The side panels of a clinic cart are screwed on in their upper half, but their lower edges must show no screws. We want a push-in holder there, fixed to the panel's inside, which lets go when a technician pulls.

The panel is 3 mm ABS. Take its inner face as datum. The steel side frame's outer face is 35 mm behind it, 3 mm thick. A rubber grommet sits in a 12 mm hole in the frame, with an 8 mm bore and 16 mm flanges; it stands 2 mm proud on both sides. Nothing is near behind it for 20 mm.

The holder must also keep the panel at its distance when somebody leans a knee on it, say 100 N. Indoors, wiped with disinfectant outside only. Two per panel and two panels per cart make 800 a year.

The holder has to stick to an ABS panel without marking its outside, so it is ABS too and is glued on. Turned from rod, it needs no mould for 800 small pieces a year.

A Ø24 foot, 3 mm thick, gives 430 mm² for the adhesive inside its 0.3 mm chamfer. It tapers into a Ø14 stem that ends in a shoulder 33 mm from the panel. That is where the grommet's flange begins, so a knee's push goes through the shoulder into rubber and frame: 100 N on the stem's 154 mm² is 0.65 MPa.

The pin beyond is Ø9 in an 8 mm bore. The rubber grips it by 1 mm, holds the panel without rattle and still lets it be pulled off. The pin is 11 mm long, passes the 7 mm grommet fully, and has a 1 mm chamfer to find the hole.

The model, in FreeCAD:

```python
"""Peg."""

import FreeCAD as App
import Part
from FreeCAD import Vector

HALF_WIDE = 205
PANEL_WALL = 3
PEG_D = 9
PEG_FOOT = 24
FRAME_HALF = 164
CHEEK_T = 3

PANEL_POST = HALF_WIDE - PANEL_WALL - FRAME_HALF - CHEEK_T  # from the side frame to the panel


def half_section(profile):
    """The face to revolve about z; corners are diameter and z."""
    points = [Vector(d / 2, 0, z) for d, z in profile]
    return Part.Face(Part.makePolygon(points + points[:1]))


def peg_profile():
    foot_edge, tip_edge = 0.3, 1  # chamfers
    top = PANEL_POST + 9
    return [
        (0, 0),
        (PEG_FOOT - 2 * foot_edge, 0),
        (PEG_FOOT, foot_edge),
        (PEG_FOOT, 3),
        (14, 6),
        (14, PANEL_POST - 2),
        (PEG_D, PANEL_POST - 2),
        (PEG_D, top - tip_edge),
        (PEG_D - 2 * tip_edge, top),
        (0, top),
    ]


def make_peg():  # holds the side panel's lower edge
    return half_section(peg_profile()).revolve(Vector(0, 0, 0), Vector(0, 0, 1), 360)


result = make_peg()
Part.show(result)
```
